Return bands pull a wearable claw's sliders back after each squeeze. This part is the fixed anchor for the rear end of one band.

- It stands on a 2.5 mm board roof, which may be slotted for it and is open from below during the build.
- The band is 1.3 mm square when stretched, lies on top of the roof and pulls forward with up to 13 N.
- Below the roof a slider passes with 3.1 mm of room, for 8 mm ahead of the band's end and everywhere behind it.
- The band must not ride up and off in use, yet pupils must be able to hook it on by hand.
- No glue or screws. Dry indoor use. Yearly need: 6,000.

The pull runs along the kit, so the post is a flat piece standing in that same plane, where a 2.5 mm board is strongest. It is laser-cut MDF.

It goes up through the roof from below. A foot 12 mm long reaches 3 mm past the post at both ends and bears under the roof, so the band can't pull or tip it out. The foot is 2.5 mm deep, inside the 3.1 mm above the slider.

The post is 6 mm wide and stands 3.2 mm above the roof. A notch in its rear edge, 1.5 mm high and 1.3 mm deep, keeps the band down on the roof under a small barb. With the pull so low, 13 N × 0.75 mm on the remaining 4.7 mm makes only about 1 MPa.

CAD program (CadQuery, mm):

```python
"""Band post. Goes up through the roof to its foot, and takes the band's pull in its own plane.

Drawn lying flat: X runs to the rear, from 0 at the post's rear edge, and Y runs up, with the roof between 18.1 and 20.6.
"""

import cadquery as cq

T = 2.5
PLAY = 0.2  # over the band in its notch
LEAD = 0.4  # corner radius of the foot
SECTOR_Z = 15.1
ROOF_Z = SECTOR_Z + T + 0.5  # underside of the roof
HORN_BARB = 1.3
HORN_TOP = 23.8
POST_W = 6
POST_FOOT = 3
SLIDER_BAND = 1.3
BAND_NECK = ROOF_Z + T + SLIDER_BAND + PLAY


def strip(x0, x1, y0, y1):
    """A plate between its edges."""
    return cq.Workplane("XY", origin=(x0, y0, 0)).rect(x1 - x0, y1 - y0, centered=False).extrude(T)


foot = strip(-POST_W - POST_FOOT, POST_FOOT, ROOF_Z - T, ROOF_Z).edges("|Z").fillet(LEAD)
post = strip(-POST_W, 0, ROOF_Z - 1, HORN_TOP).edges("|Z").fillet(0.8)
notch = strip(-HORN_BARB, 1, ROOF_Z + T, BAND_NECK)

result = foot.union(post).cut(notch)
```
